Owners change the flight pack of our toy quadcopter many times a day, so its tail needs a door that opens by thumb, with 10 N at most, and never comes loose as a separate piece.

Datum: the hinge axis, y across, z up the tail's face, x into the body. The face lies at x -2.1. The opening is 27 mm wide, from z 2.8 to 18.6. The belly's underside lies at z 1.9. Under it, two lugs of 1.9 mm radius, from y 10.7 to 13.1 on either side, have 2.0 mm holes on the axis. Over the opening, at y 8.5, the roof has a window 4.4 mm wide that starts 1.2 mm inside the face.

The pack, 25 x 7.5 mm and 13 g, lies on the opening's floor with its end about 1.3 mm inside the face; the door must stop it. Open, the door must hang clear of the pack's way out. It is fitted last, by hand. Quantity: 200,000 a year.

No loose pieces means that pivots and latch must be part of the door. ABS can spring and is cheap to mould, so one moulding does it all.

The pivots are stubs of 1.8 mm on two ears, each 1.1 mm thick and 11.5 mm long. To snap on, an ear bends out by the stub's 0.9 mm: 1.5 x 1.1 x 0.9 / 11.5² = 1.1% strain, which ABS stands. A stiff cheek inside each lug keeps the door central.

The latch is a bar across the top, 3.8 x 2.7 mm, with its barb 18 mm from the root. The barb bites 0.7 mm behind the roof's edge. Freeing it takes about 3 x 2,200 x 6.2 x 0.7 / 18³ = 5 N, to be tested. The slit under the bar is 1.1 mm, so a thumb can't overbend it.

A pad, 21 x 5.4 mm at its face, reaches 0.85 mm inside the tail's face, so it stops the pack's end after about 0.45 mm of slide. The plate is 1.2 mm thick, with a stout rail that carries ears and latch.

The part in CadQuery (millimetres):

```python
"""Battery door."""

import math
import cadquery as cq

WALL = 0.9
DRAFT = 0.7
PLAY = 0.2
BAY_HALF = 13.5
BAY_CEILING = -11.4
POCKET_H = 6.1
POCKET_TOP = BAY_CEILING + POCKET_H
HINGE_Z = -23.9
HINGE_OFF = 2.1
KNUCKLE_R = 1.6
LUG_Y = (10.7, 13.1)
STUB_D = 1.8
STUB_L = 0.9
EAR_T = 1.1
EAR_L = 11.5
EAR_SLIT = 1.2
DOOR_T = 1.2
DOOR_FACE = -HINGE_OFF - 0.05
DOOR_HALF = BAY_HALF + WALL
PAD_W, PAD_H, PAD_T, PAD_Z = 22, 6.4, 0.9, 6.7  # the pad stops the pack at the middle of its end
LATCH_ROOT = -9.5
LATCH_Y = 8.5
LATCH_W = 3
LATCH_T = 3.8
LATCH_H = 2.7
LATCH_SLIT = 1.1
LINTEL = 1.2
LATCH_GAP = 0.2
LATCH_BITE = 0.7
LATCH_RAMP = 22
LATCH_TOP = POCKET_TOP - HINGE_Z - LATCH_GAP


def door_fin(profile, y, thick, parting):
    """A side view, drawn across the door: thick at the parting, and drafted away from it."""
    less = 10 * math.tan(math.radians(DRAFT))
    plan = (
        cq.Workplane("XY", origin=(parting, y, 0))
        .polyline([(s * x, s * (cut - thick / 2)) for s in (1, -1) for x, cut in ((-10, less), (0, 0), (10, less))])
        .close()
        .extrude(30, both=True)
    )
    return profile.intersect(plan)


def rail_outline(x, inset):
    """The rail's outline at x, with the slit that frees the latch's spring arm."""
    half, bottom, top, r = DOOR_HALF + 0.05 - inset, EAR_L + inset, LATCH_TOP - inset, 1 - inset
    slit, tip = LATCH_TOP - LATCH_H + inset, LATCH_Y + LATCH_W / 2 + 0.2 - inset
    slit_bottom, slit_end = LATCH_TOP - LATCH_H - LATCH_SLIT - inset, LATCH_Y + LATCH_W / 2 + 0.2 + LATCH_SLIT + inset
    return (
        cq.Workplane("YZ", origin=(x, 0, 0))
        .moveTo(-half, bottom)
        .lineTo(half, bottom)
        .lineTo(half, top - r)
        .tangentArcPoint((half - r, top), relative=False)
        .lineTo(slit_end, top)
        .lineTo(slit_end, slit_bottom)
        .lineTo(LATCH_ROOT - inset, slit_bottom)
        .lineTo(LATCH_ROOT - inset, slit)
        .lineTo(tip, slit)
        .lineTo(tip, top)
        .lineTo(r - half, top)
        .tangentArcPoint((-half, top - r), relative=False)
        .close()
        .val()
    )


def make_door():
    """About its pivots; +x points into the tunnel."""
    face, back, outer, ear, cheek = DOOR_FACE, DOOR_FACE - DOOR_T, DOOR_FACE - LATCH_T, LUG_Y[1] + PLAY, LUG_Y[0] - PLAY
    slit, tab = LATCH_TOP - LATCH_H, outer - 1.5
    catch, crest = LINTEL + 0.15 - HINGE_OFF, LATCH_TOP + LATCH_GAP + LATCH_BITE
    nose = (catch + 4.8, crest - 4.5 * math.tan(math.radians(LATCH_RAMP)))
    across = DOOR_HALF + 1

    barb = (  # with its thumb tab
        cq.Workplane("XZ")
        .polyline([
            (tab, slit + 0.15), (face, slit), (nose[0] + 0.8, slit + 0.15), (nose[0] + 0.8, nose[1] - 0.6), nose,
            (catch + 0.3, crest), (catch, crest), (catch, LATCH_TOP + 0.03), (tab, LATCH_TOP - 0.05),
        ])
        .close()
        .extrude(across, both=True)
    )
    knuckle = (
        cq.Workplane("XZ")
        .moveTo(face, -KNUCKLE_R)
        .lineTo(0, -KNUCKLE_R)
        .threePointArc((KNUCKLE_R, 0), (0, KNUCKLE_R))
        .lineTo(face, KNUCKLE_R)
        .close()
        .extrude(across, both=True)
    )
    spring = (
        cq.Workplane("XZ")
        .moveTo(face, -KNUCKLE_R)
        .lineTo(0, -KNUCKLE_R)
        .threePointArc((KNUCKLE_R, 0), (0, KNUCKLE_R))
        .lineTo(face, KNUCKLE_R)
        .lineTo(face, EAR_L + 0.5)
        .lineTo(outer, EAR_L + 0.5)
        .lineTo(outer, EAR_L - 2)
        .lineTo(back, -1)
        .close()
        .extrude(across, both=True)
    )

    # plate; its toe meets the belly when it is open
    door = (
        cq.Workplane("YZ", origin=(face, 0, KNUCKLE_R))
        .rect(2 * (ear - EAR_SLIT), EAR_L, centered=(True, False))
        .extrude(-DOOR_T)
    )
    toe = cq.Workplane("YZ", origin=(face, 0, 0)).rect(2 * cheek, 2 * KNUCKLE_R).extrude(-DOOR_T)
    door = door.union(toe)

    # a stout rail carries the ears and the latch's spring arm, and stops that from being bent too far
    inset = LATCH_T * math.tan(math.radians(DRAFT))
    rail = cq.Solid.makeLoft([rail_outline(outer, inset), rail_outline(face, 0)], True)
    door = door.union(cq.Workplane(obj=rail))

    # pad
    pad = (
        cq.Workplane("YZ", origin=(face, 0, PAD_Z))
        .placeSketch(cq.Sketch().rect(PAD_W, PAD_H).vertices().fillet(1.5))
        .extrude(PAD_T, taper=30)
    )
    door = door.union(pad)

    door = door.union(door_fin(barb, LATCH_Y, LATCH_W, face))
    for s in (1, -1):  # each lug lies between a springy ear and a stiff cheek
        door = door.union(door_fin(spring, s * (ear + EAR_T / 2), EAR_T, 0))
        door = door.union(door_fin(knuckle, s * (cheek - EAR_T / 2), EAR_T, face))

    for y in (STUB_L - LUG_Y[1], ear + 0.1):  # pivots
        pivot = cq.Workplane("XZ", origin=(0, y, 0)).circle(STUB_D / 2).extrude(PLAY + STUB_L + 0.1)
        door = door.union(pivot)
    for s in (1, -1):  # their lead-ins
        lead_in = (
            cq.Workplane("XY")
            .polyline([(-0.3, s * (LUG_Y[1] - STUB_L)), (STUB_D / 2, s * (LUG_Y[1] - STUB_L)), (STUB_D / 2, s * LUG_Y[1])])
            .close()
            .extrude(STUB_D / 2, both=True)
        )
        door = door.cut(lead_in)
    return door


result = make_door()
```
